The fork frame of a 1.5 t truck swings through 6 degrees on one cross shaft. Please design that shaft. Distances are from its middle, the same on both sides.

- The carriage's side plates, 190 to 210, have 35.4 mm holes and support the shaft.
- The fork frame hangs on two greased bronze bushes, bore 35.1, centred at 172.5.
- The worst case is the tilt cylinder at relief pressure with a full load: 53 kN on each bush.
- Between the bushes other steelwork passes 22 mm from the axis.
- The shaft goes in from one side after the frame is hung, and must come out again when the bushes are replaced.

The load never leaves the shaft in service, and a failure would drop the forks. 120 a year.

The bores set the diameter at 35 mm, so material and retention remain. Each 53 kN acts 27.5 mm inside its support: 1,458 N m on a modulus of 4,209 mm³, or 346 MPa. S355 would be at its limit. Quenched and tempered 42CrMo4 yields at about 750 MPa at this size and leaves a factor of two.

I use bright bar at its finished diameter and turn only the ends. The bushes run on the bar's own surface, and the plain 35 mm passes the nearby steelwork by 4.5 mm.

A circlip at each end keeps the shaft in place. The grooves begin 0.3 mm outside the carriage plates, beyond both supports, so they weaken nothing that bends. There is no head: with either circlip off, the shaft can be driven out toward the other side. It ends 6.3 mm outside the carriage plates, with a 1 mm chamfer to find the bushes.

The part in CadQuery (millimetres):

```python
"""Pivot shaft."""

import cadquery as cq

RAIL_FLANGE = 55
RAIL_GAP = 5
MAST_HALF = 330
INNER_HALF = MAST_HALF - RAIL_FLANGE - RAIL_GAP
CARRIAGE_HALF = INNER_HALF - RAIL_FLANGE - RAIL_GAP
PIVOT_D = 35
CIRCLIP = {25: (23.9, 1.2, 4.4, 3, 2, 3.5), 35: (33, 1.5, 5.6, 3.9, 2.5, 5), 40: (37.5, 1.75, 6, 4.4, 2.5, 5.6)}  # DIN 471: groove, thickness, lug, width, plier holes, gap


def groove(shaft, z):
    """The corners of a circlip's groove that begins at z."""
    radius = shaft / 2
    floor, width = CIRCLIP[shaft][0] / 2, CIRCLIP[shaft][1] + 0.1
    return [(radius, z), (floor, z), (floor, z + width), (radius, z + width)]


radius, clip = PIVOT_D / 2, CARRIAGE_HALF + 0.3
shaft = (
    cq.Workplane("XZ")
    .polyline([
        (0, -clip - 6),
        (radius, -clip - 6),
        *groove(PIVOT_D, -clip - CIRCLIP[PIVOT_D][1] - 0.1),
        *groove(PIVOT_D, clip),
        (radius, clip + 6),
        (0, clip + 6),
    ])
    .close()
    .revolve(360, (0, 0, 0), (0, 1, 0))
    .faces("<Z or >Z")
    .edges()
    .chamfer(1)
)

result = shaft
```
